Design the underside of a 13.5 g toy quadcopter: it shuts in the battery, covers four motors and stands on the floor, 10.6 mm below the circuit board. Take the board's centre and underside as datum, with y forward. The rim follows the outline that the board and the upper cover share: sides hollowed to 10.6 mm from the centre, arms up to 7.4 mm wide, 4.5 mm radius round each motor, and a front tongue 6.8 mm wide that ends at y = 13.3. A soft pouch cell, 17 x 17 mm, fills z = -9.0 to -2.5 at the centre. Motors 6 mm across stand at (±15.9, ±15.9), ending at z = -3.7; two leads leave each one's rear and rise to the board 18.2 mm from the centre. Screws of 1.2 mm with heads 2.3 mm wide and 1.0 mm high enter from below at (±10.5, ±10.5), and the board offers a 1.4 mm keying hole at (-10.5, 7.3). On the outer side of each motor the upper cover has a lug, 5.05 mm from the motor's axis at its tip, with a sloping top that meets 4.85 mm radius at z = 1.8. Expect 1.5 m falls and 200,000 pieces a year.

ABS suits the snap fits and the falls, and at this volume it is injection moulded. Walls are about 0.9 mm to save mass. The shop moulds nothing under 0.9 mm. The lead ducts are therefore 4.1 mm wide outside at their lower end, which leaves sides of 0.93 mm; at 3.8 mm they would thin to 0.78 mm. The screw bosses are 4.4 mm across at the tray's floor, which leaves rings of 0.9 mm round the screw heads; at 4.0 mm these would be 0.7 mm. The bosses are no larger, as the mould steel between them and the arms' side walls is down to 0.4 mm. The front left boss comes within 0.2 mm of the keying pin's post and is joined to it, as mould steel that thin would break.

The cell lies in a flat-walled box with at least 0.25 mm free on each side. The box ends 0.7 mm above the floor, so eight legs take the landings, two under each motor. Each tapers to 0.9 mm at the foot.

The floor of each motor's cup lies 0.3 mm behind the can. Its 4.4 mm hole passes the leads. A duct takes the leads up to the board.

At each motor, two posts and a bridge 0.95 mm thick form a clip that rides over the lug by 0.2 mm. The 66° window between the posts lets the bridge spring. Counterbores sink the screw heads. A 1.0 mm pin fits the keying hole. The slots in the box and the clip windows are closed off between the two mould halves, so no slides are needed.

CAD program (build123d, mm):

```python
"""Lower shell."""

import functools
import math
from build123d import *

WHEELBASE = 45
ARM = WHEELBASE / 2
ARM_ANGLES = (45, 135, 225, 315)  # front right, front left, rear left, rear right
SIDE_ANGLES = (0, 90, 180, 270)  # right, front, left, rear
BOARD_Z = 10.6  # underside of the board above the floor
WALL = 0.9  # thinnest ABS wall that the shop moulds
POD_R = 4.5
WAIST = 10.6  # centre to the middle of a side
STEP_S, STEP_T = 13.5, 4.0  # where a hollow side ends on an arm
ARM_EDGE = ((STEP_S, 3.0), (16.5, 3.7), (19.6, 3.25))  # s, t
INSIDE_R = 0.5  # left by the board house's router
HOOD_W = 6.8
HOOD_END = 13.3
CATCH = 0.2
TRAY_DEPTH = 2.1
BOX_W, BOX_DEPTH, BOX_R = 19.4, 9.9, 1.4
SLOT_W, SLOT_PITCH, SLOT_H, SLOT_REACH, SLOT_R = 3.3, 6.8, 4.4, 2.0, 0.9
CUP_DEPTH = 4.9
CUP_PROFILE = ((POD_R, 0), (4.4, -1.9), (4.15, -3.9))  # r, height
CUP_BOTTOM_R = 3.4
LEG_TOP, LEG_FOOT = (3.2, 3.5, 1.8), (3.5, 2.7, 0.9)  # radius about the motor, width, thickness
BAND_IN_R, BAND_OUT_R, BAND_LOW, BAND_TOP = 4.85, 5.8, 1.8, 2.9
BAND_ANGLE, BAND_SHOULDER_R, BAND_ROOT = 102, 1.2, 2.6  # its span, the round of its two ends, and how far down the cup the posts run
BAND_WINDOW = 66
DUCT_W, DUCT_S = 2.2, 17.6  # way for the motor leads; open underneath, where a floor would be too thin
CUP_HOLE_D = 4.4  # leaves the motor's terminals and leads free, however it is turned
DOWEL_S, DOWEL_T, DOWEL_D, DOWEL_L, DOWEL_POST_D = 12.6, 2.3, 1.0, 0.75, 1.5
KEY_ARM = ARM_ANGLES[1]
SCREW_S = 14.8
CLEAR_D = 1.5
COUNTERBORE_D = 2.6
SEAT_D = 6.2
LOW = (Align.CENTER, Align.CENTER, Align.MIN)
HIGH = (Align.CENTER, Align.CENTER, Align.MAX)


def on_arm(angle, s, t=0, z=0):
    return Vector(s, t, z).rotate(Axis.Z, angle)


def arms(s=0, z=0):
    """A place on each arm, with x pointing outward."""
    return [Location(on_arm(angle, s, 0, z), (0, 0, angle)) for angle in ARM_ANGLES]


def turned(sketch, start=0, angle=360):
    """A profile in the XZ plane, revolved about z from the start angle."""
    return Solid.revolve(sketch.face().rotate(Axis.Z, start), angle, Axis.Z)


def dowel(way):
    """A locating pin on a rim, pointing up (1) or down (-1), with a lead-in."""
    r = DOWEL_D / 2
    with BuildSketch(Plane.XZ) as pin:
        Polygon(*((x, way * h) for x, h in ((0, 0), (r, 0), (r - 0.01, DOWEL_L - 0.3), (r - 0.15, DOWEL_L), (0, DOWEL_L))[::way]), align=None)
    return turned(pin.sketch)


def key_place():
    return on_arm(KEY_ARM, DOWEL_S, DOWEL_T)


def outline(inset=0.0):
    """The plan of the frame: four hollow sides, four swelling arms, four round pods at the motors and the tongue at the front."""
    with BuildSketch() as plan:
        with BuildLine():
            root, swell, end = ((s, t - inset) for s, t in ARM_EDGE)
            corner, root = (STEP_S - inset, STEP_T - inset), (STEP_S - inset, root[1])
            for angle in ARM_ANGLES:
                for side in (1, -1):
                    a, b, c, d = (on_arm(angle, s, side * t) for s, t in (corner, root, swell, end))
                    Line(a, b)
                    ThreePointArc(b, c, d)
                Line(on_arm(angle, *end), on_arm(angle, end[0], -end[1]))
                ThreePointArc(on_arm(angle, *corner), on_arm(angle + 45, WAIST - inset), on_arm(angle + 90, corner[0], -corner[1]))
        make_face()
        with Locations(*arms(ARM)):
            Circle(POD_R - inset)
        Rectangle(HOOD_W - 2 * inset, HOOD_END - inset, align=(Align.CENTER, Align.MIN))
        if inset < WALL:
            fillet([v for v in plan.vertices() if abs(v.center().length - ARM + POD_R / 2) < 1], INSIDE_R)
            fillet([v for v in plan.vertices() if abs(v.center().length - math.hypot(*root)) < 0.01], INSIDE_R)
            fillet([v for v in plan.vertices() if abs(v.center().length - math.hypot(*corner)) < 0.01], 0.3)
            fillet([v for v in plan.vertices() if abs(abs(v.X) - HOOD_W / 2 + inset) < 0.01 and v.Y > 0], 0.6)
    return plan.sketch.face()


def tray(*levels):
    """A slab of the outline, through (height, inset) levels."""
    return Solid.make_loft([outline(inset).outer_wire().translate((0, 0, z)) for z, inset in levels], ruled=True)


def cell_box(wall=0.0):
    """The box under the tray. With a wall, the room inside it."""
    with BuildPart() as box:
        with BuildSketch(Plane.XY.offset(-1)):
            RectangleRounded(BOX_W + 0.2 - 2 * wall, BOX_W + 0.2 - 2 * wall, BOX_R - wall + 0.1)
        extrude(amount=1 + wall - BOX_DEPTH, taper=1)
        fillet(box.edges().group_by(Axis.Z)[0], 0.35)
    return box.part


def leg(side):
    """A curved blade that carries the cup's wall on down to the floor."""
    with BuildPart() as part:
        for z, (radius, width, thick) in ((CUP_PROFILE[-1][1] + 0.5, LEG_TOP), (-BOARD_Z, LEG_FOOT)):
            with BuildSketch(Plane.XY.offset(z)):
                angle = math.degrees((width - thick) / radius)
                SlotArc(Edge.make_circle(radius, start_angle=90 * side - angle / 2, end_angle=90 * side + angle / 2), thick)
        loft(ruled=True)
        fillet(part.edges().group_by(Axis.Z)[0], 0.25)
    return part.part


def band():
    """Two slim posts and a bridge round the tip of a pod. The bridge's ramp rides over the upper cover's lug, and its lower edge bears on it."""
    top = ((BAND_OUT_R - 0.04, BAND_TOP - 0.1), (BAND_OUT_R - 0.14, BAND_TOP), (BAND_IN_R + CATCH + 0.1, BAND_TOP), (BAND_IN_R, BAND_TOP - 0.7))
    with BuildSketch(Plane.XZ) as post:
        Polygon((POD_R - 0.5, 0), (POD_R - 0.5, -BAND_ROOT), (BAND_OUT_R - 0.1, -0.7), (BAND_OUT_R, 0), *top, (BAND_IN_R - 0.02, 0), align=None)
    with BuildSketch(Plane.XZ) as bridge:
        add(post.sketch_local)
        with Locations((BAND_IN_R, BAND_LOW)):
            Rectangle(BAND_OUT_R, BOARD_Z, align=(Align.CENTER, Align.MAX), mode=Mode.SUBTRACT)
    with BuildPart() as part:
        for start in (-BAND_ANGLE / 2, BAND_WINDOW / 2):
            add(turned(post.sketch, start, (BAND_ANGLE - BAND_WINDOW) / 2))
        add(turned(bridge.sketch, -BAND_WINDOW / 2, BAND_WINDOW))
        for side in (1, -1):
            with BuildSketch(Plane.YZ.rotated((0, 0, side * BAND_ANGLE / 2))):
                with Locations((-side * (BAND_SHOULDER_R - 0.05), BAND_TOP + 0.05 - BAND_SHOULDER_R)):
                    Rectangle(2 * BAND_SHOULDER_R, 2 * BAND_SHOULDER_R, align=(Align.MIN if side > 0 else Align.MAX, Align.MIN))
                    Circle(BAND_SHOULDER_R, mode=Mode.SUBTRACT)
            extrude(amount=BAND_OUT_R + 1, mode=Mode.SUBTRACT)
    return part.part


@functools.cache
def lower_skin():
    with BuildSketch(Plane.XZ) as cup:
        with BuildLine():
            bowl = ThreePointArc(*((r + 0.02, z) for r, z in CUP_PROFILE))
            heel = TangentArc(bowl @ 1, (CUP_BOTTOM_R, -CUP_DEPTH), tangent=bowl % 1)
            Polyline(heel @ 1, (0, -CUP_DEPTH), (0, 0), bowl @ 0)
        make_face()
    with BuildPart() as duct:
        with BuildSketch(Plane.XY.offset(-1)):
            with Locations((DUCT_S - WALL - 0.2, 0)):
                RectangleRounded(4, DUCT_W + 2 * WALL + 0.5, 1.2, align=(Align.MIN, Align.CENTER))  # leaves a full wall at the lower end, after both tapers
        extrude(amount=1.1 - CUP_DEPTH, taper=3)
    with BuildPart() as skin:
        add(tray((0, 0), (0.45 - TRAY_DEPTH, 0.08), (-TRAY_DEPTH, 0.4)))
        add(cell_box())
        with Locations(*arms()):
            add(duct.part)
        with Locations(*arms(ARM)):
            add([turned(cup.sketch), leg(1), leg(-1), band()])
    return skin.part


@functools.cache
def lower_room():
    """All that the core forms: tray, cell box and its lead-in, motor cups and lead ducts, less the screw bosses and the key's post."""
    seat_r, floor = SEAT_D / 2, WALL - CUP_DEPTH
    with BuildSketch(Plane.XZ) as seat:
        hole_r, under = CUP_HOLE_D / 2, -CUP_DEPTH - 0.2
        Polygon((0, under), (hole_r - 0.06, under), (hole_r, floor), (seat_r, floor), (seat_r + 0.02, -1.75), (seat_r + 0.35, WALL - TRAY_DEPTH + 0.05), (0, WALL - TRAY_DEPTH + 0.05), align=None)
    with BuildPart() as mouth:
        for z, grow in ((-0.7, -0.05), (0.1, 0.45)):
            with BuildSketch(Plane.XY.offset(z + WALL - TRAY_DEPTH)):
                across = BOX_W + 0.2 - 2 * (WALL - grow)
                RectangleRounded(across, across, BOX_R + 2 * grow)
        loft(ruled=True)
    with BuildPart() as room:
        add(tray((0.5, WALL), (WALL - TRAY_DEPTH, WALL + 0.06)))
        add(cell_box(WALL))
        add(mouth.part)
        with Locations(*arms(ARM)):
            add(turned(seat.sketch))
        with BuildSketch(Plane.XY.offset(-1)):
            with Locations(*arms(DUCT_S)):
                RectangleRounded(ARM - DUCT_S, DUCT_W + 0.3, 0.6, align=(Align.MIN, Align.CENTER))
        extrude(amount=0.8 - CUP_DEPTH, taper=2)
        with Locations(*arms(SCREW_S, -TRAY_DEPTH)):
            Cone(COUNTERBORE_D / 2 + WALL + 0.01, COUNTERBORE_D / 2 + WALL - 0.05, TRAY_DEPTH, align=LOW, mode=Mode.SUBTRACT)  # a full wall round the counterbore
        with Locations(key_place()):
            Cone(DOWEL_POST_D / 2 + 0.04, DOWEL_POST_D / 2, TRAY_DEPTH, align=HIGH, mode=Mode.SUBTRACT)
        with Locations(on_arm(KEY_ARM, DOWEL_S + 0.9, DOWEL_T - 0.5)):  # joins the post to the screw boss, as steel between them would be too thin
            Cone(DOWEL_POST_D / 2 + 0.1, DOWEL_POST_D / 2, TRAY_DEPTH, align=HIGH, mode=Mode.SUBTRACT)
    return room.part


@functools.cache
def lower_openings():
    """All that the cavity's steel forms from below: the slots of the cell box and the screw holes."""
    with BuildPart() as slot:
        for z, inset in ((-0.5, 0), (SLOT_H, 0.26)):
            with BuildSketch(Plane.XY.offset(z - BOX_DEPTH)), Locations((inset, 0)):
                RectangleRounded(SLOT_REACH + 2, SLOT_W - 2 * inset, SLOT_R - inset, align=(Align.MIN, Align.CENTER))
        loft(ruled=True)
    with BuildPart() as openings:
        with PolarLocations(BOX_W / 2 - SLOT_REACH, len(SIDE_ANGLES)), GridLocations(0, SLOT_PITCH, 1, 2):
            add(slot.part)
        with Locations(*arms(SCREW_S, -WALL)):
            Cone(COUNTERBORE_D / 2 + 0.02, COUNTERBORE_D / 2 - 0.03, TRAY_DEPTH, align=HIGH)
            Cone(CLEAR_D / 2 + 0.02, CLEAR_D / 2, WALL, align=LOW)
    return openings.part


with BuildPart() as shell:
    add(lower_skin())
    add(lower_room(), mode=Mode.SUBTRACT)
    add(lower_openings(), mode=Mode.SUBTRACT)
    with Locations(key_place()):
        add(dowel(1))

result = shell.part
```
